Below an electric screwdriver, a sliding sleeve sucks up M2 screws. This part guides the sleeve, houses its spring, seals round the turning bit through a bush, and connects the vacuum of 0.85 bar. All on one axis; z = 0 is the sleeve's tip at rest, z runs up.

- Sleeve: 5.95 mm, up to z = 40, with a 7.5 mm collar from z = 24 to 26 that must rest on this part. It slides up 4 mm. Its air hole is at z = 28.
- Spring: 7.4 mm outside, from the collar to the bush.
- Bush: 8 mm outside with press allowance, 12 long, from z = 44 to 56. It stops the sleeve, with up to 60 N.
- Holder: M12 x 1 thread from z = 38 to 50, with a 6 mm locknut on top; the height must be adjustable.
- Hose fitting: M3, stud 2.5 mm, square to the axis at z = 28.
- With the sleeve fully in, 8 mm above the work stays free.
- 60 a year.

Everything here but the hose's thread and its flat is round and shares one axis, so it is turned from 303, which cuts freely and needs no plating in the close bores. The sleeve's guide and the bush's seat are bored from the threaded end in one clamping, because an offset between them would make the bit rub.

The bore steps up toward the top, so sleeve, spring and bush all go in from there. A 6 mm guide runs from z = 14 to 24. Its upper edge is the shoulder that catches the collar. Above it, a 7.8 mm chamber clears collar and spring, and lets air reach the sleeve's hole wherever the sleeve stands. The 8 mm seat takes the last 12 mm.

Outside, the nose is 9 mm and starts at z = 14, which leaves 10 mm free when the sleeve is in. The body is 15 mm where the hose joins, with a flat milled along it 6.5 mm from the axis. The fitting seals with a flat face 7 mm wide, and a round body of 13 mm would fall 1 mm away from it at both sides, and leak. The flat is 7.5 mm wide, and the wall of 2.6 mm under it just takes the fitting's 2.5 mm stud. The M12 x 1 thread runs up to z = 56, behind a relief of 10.4 mm.

CAD program (CadQuery, mm):

```python
"""Nozzle. Guides the vacuum sleeve, and holds its spring and the bush that seals round the bit."""

import cadquery as cq

LEAD_IN = 0.3
NOZZLE_FOOT, NOZZLE_STEPS = 14, ((9, 20), (15, 37), (12, 56))  # diameter, and where it ends above the sleeve's tip
NOZZLE_PORT = 28
NOZZLE_FLAT = 6.5  # from the axis to the flat on which the hose fitting seals
NOZZLE_RELIEF = (10.4, 2)
NOZZLE_GUIDE, NOZZLE_CHAMBER, BUSH = 6, 7.8, (4.05, 8.03, 12)  # a sintered bush 4 x 8 x 12, s7 outside
SLEEVE_COLLAR_Z = (24, 26)

(body, shoulder), top = NOZZLE_STEPS[1], NOZZLE_STEPS[-1][1]

nozzle = cq.Workplane("XY", origin=(0, 0, NOZZLE_FOOT))
foot = NOZZLE_FOOT
for d, end in NOZZLE_STEPS:
    nozzle = nozzle.union(cq.Workplane("XY", origin=(0, 0, foot)).circle(d / 2).extrude(end - foot))
    foot = end

# thread relief
relief = (
    cq.Workplane("XY", origin=(0, 0, shoulder))
    .circle(NOZZLE_RELIEF[0])
    .circle(NOZZLE_RELIEF[0] / 2)
    .extrude(NOZZLE_RELIEF[1])
)
nozzle = nozzle.cut(relief)

nozzle = (
    nozzle.faces(">Z")
    .workplane(origin=(0, 0, top))
    .hole(NOZZLE_GUIDE)  # H7
    .faces(">Z")
    .workplane(origin=(0, 0, top))
    .hole(NOZZLE_CHAMBER, top - SLEEVE_COLLAR_Z[0])
    .faces(">Z")
    .workplane(origin=(0, 0, top))
    .hole(round(BUSH[1]), BUSH[2])  # H7
    .faces(">Z")
    .edges(cq.selectors.RadiusNthSelector(0))
    .chamfer(LEAD_IN)
)

# the flat runs along the whole body, and clears nose and thread
flat = cq.Workplane("XY", origin=(NOZZLE_FLAT, 0, NOZZLE_PORT)).box(
    body, body, 2 * body, centered=(False, True, True)
)
port = cq.Workplane("YZ", origin=(0, 0, NOZZLE_PORT)).circle(3 / 2).extrude(body)  # M3 for the hose fitting

result = nozzle.cut(flat).cut(port)
```
